Rain that runs down a prosthetic knee's turning drum would drip onto the electronics in the calf. A seal is needed just under the drum. Measures are from the knee axis: x along it, y rearward, z up.

- Drum: 80 mm diameter, smooth, x −18 to 35, turning through 120°. Its edge at x 35 has a 2 mm bevel; at the other end a shaft seal's flange, 79 mm in diameter, carries on to x −19.6.
- Support: flat tops of two bearing feet at z −46, y 5 to 17, x −20 to −2 and 16 to 35.6; in front, the battery housing's roof edge at y 0, z −46.
- Side limits between the bearing arms: x −20 and 35.6.
- Rear: an upright wall at y 18.3. The 1.3 mm slot between it and the arms, x −32 to −20 and 35.6 to 43, must be closed too, up to about z −38. Between x −27 and 27 the wall's top is at z −42.9, and a ramp falls away rearward from it; outside these it stands higher. Beyond x 31.5 it is only a shelf's edge, from z −40 up.
- Two thin wires pass at x 0 over the front edge.
- Water should run off rearward.
- Little drag on the drum. 200 a year.

The seal must give under a moving surface and fill uneven gaps, so it is pressed from EPDM, which stands weather well. A single profile, 55.6 mm long, lies between the arms.

A lip rises from the base and narrows to 0.8 mm at its tip. The tip overlaps the drum by 0.3 to 0.4 mm, enough to touch with little drag from x −18 to 33. Past x 33 the drum's bevel would leave a straight tip, and water would get by through a gap of up to 1.6 mm. So the tip rises with the bevel, by 2 mm from x 33 to 35, overlaps it by 0.2 to 0.4 mm, and stays at that height up to the arm. At the other end a straight tip would stand 0.1 mm short of the flange; from x −20 to −18 it stands 0.5 mm higher, and overlaps the flange by 0.3 to 0.4 mm. Behind the lip the top falls 0.9 mm over 10.5 mm, so water runs to the rear.

The rear edge is up to 0.3 mm too long for its space and presses on the wall. At each end a thin ear, 7.5 mm high, continues sideways into the slot behind the bearing arm. The ears are 1.6 mm thick, y 17 to 18.6, so the 1.3 mm slot squeezes them by 0.3 mm. Ears that thinned to 1.14 mm at their tops would let water creep sideways past their ends: at x 43 along the whole shelf's edge, z −40 to −38.5, and at x −32 from z −41.1 to −38.9. The ear that ends at x 43 keeps its 1.6 mm right up to its top. Behind the other arm a fillet narrows the slot to 1.06 mm at z −38.5, so above z −40.1 the front of that ear leans back with it, which leaves 1.35 mm at the top and the same squeeze. A 2.4 mm wide notch in the front edge lets the wires through and is sealed round them.

CAD program (FreeCAD, mm):

```python
"""Drum wiper. It lies on the bearing feet, wipes the drum, and sheds the water over the ramp."""

import FreeCAD as App
import Part
from FreeCAD import Vector

SEAM_Y = 5
FOOT_Y = (SEAM_Y, SEAM_Y + 12)
FOOT_TOP = -46
HOOD_ROOT = -32
HUB_CHEEK_INNER, HUB_ARM_OUTER = 35.6, 43
CHEEK_BEARING = (60, 76, 8)
HOUSING_FACE = -28
MOTOR_CHEEK_INNER = HOUSING_FACE + CHEEK_BEARING[2]
RAMP_HALF = 27
DRUM_MOUTH, DRUM_END, DRUM_BEVEL, FLANGE_STEP = -18, 35, 2, 0.5  # the shaft seal's flange is that much smaller in radius
DECK_Y = 18.3
WIPER = [(-1, FOOT_TOP), (DECK_Y + 0.3, FOOT_TOP), (DECK_Y + 0.2, -42.9), (8, -42), (7, -39.1), (6.2, -39.1), (5, -43), (-0.9, -44.3)]
WIPER_EAR_TOP, WIPER_NOTCH = -38.5, (2.4, 7)


def along_x(points, x0, x1):
    """Extrudes a polygon drawn in (y, z)."""
    corners = [Vector(x0, y, z) for y, z in points]
    return Part.Face(Part.makePolygon(corners + corners[:1])).extrude(Vector(x1 - x0, 0, 0))


def along_y(points, y0, y1):
    """Extrudes a polygon drawn in (x, z)."""
    corners = [Vector(x, y0, z) for x, z in points]
    return Part.Face(Part.makePolygon(corners + corners[:1])).extrude(Vector(0, y1 - y0, 0))


ear = [(FOOT_Y[1], FOOT_TOP), WIPER[1], (WIPER[1][0], WIPER_EAR_TOP)]
(tip_back, tip), tip_front = WIPER[4], WIPER[5][0]

wiper = along_x(WIPER, MOTOR_CHEEK_INNER, HUB_CHEEK_INNER)
wiper = wiper.multiFuse([
    Part.makeBox(DRUM_MOUTH - MOTOR_CHEEK_INNER, tip_back - tip_front, FLANGE_STEP, Vector(MOTOR_CHEEK_INNER, tip_front, tip)),  # reaches the shaft seal's flange
    along_y([(DRUM_END - DRUM_BEVEL, tip), (DRUM_END, tip + DRUM_BEVEL), (HUB_CHEEK_INNER, tip + DRUM_BEVEL), (HUB_CHEEK_INNER, tip)], tip_front, tip_back),  # follows the drum's bevel
    along_x([*ear, (FOOT_Y[1] + 0.25, WIPER_EAR_TOP), (FOOT_Y[1], -40.1)], HOOD_ROOT, MOTOR_CHEEK_INNER + 1),  # leans back from the arm's fillet
    along_x([*ear, (FOOT_Y[1], WIPER_EAR_TOP)], RAMP_HALF, HUB_ARM_OUTER),
])

# the two thin wires are sealed into this notch
width, height = WIPER_NOTCH
notch = Part.makeBox(width, height, -FOOT_TOP, Vector(-width / 2, WIPER[0][0] - height / 2, FOOT_TOP))
notch = notch.makeFillet(1, [e for e in notch.Edges if e.BoundBox.ZLength > 1])
wiper = wiper.cut(notch).removeSplitter()

result = wiper
Part.show(result)
```
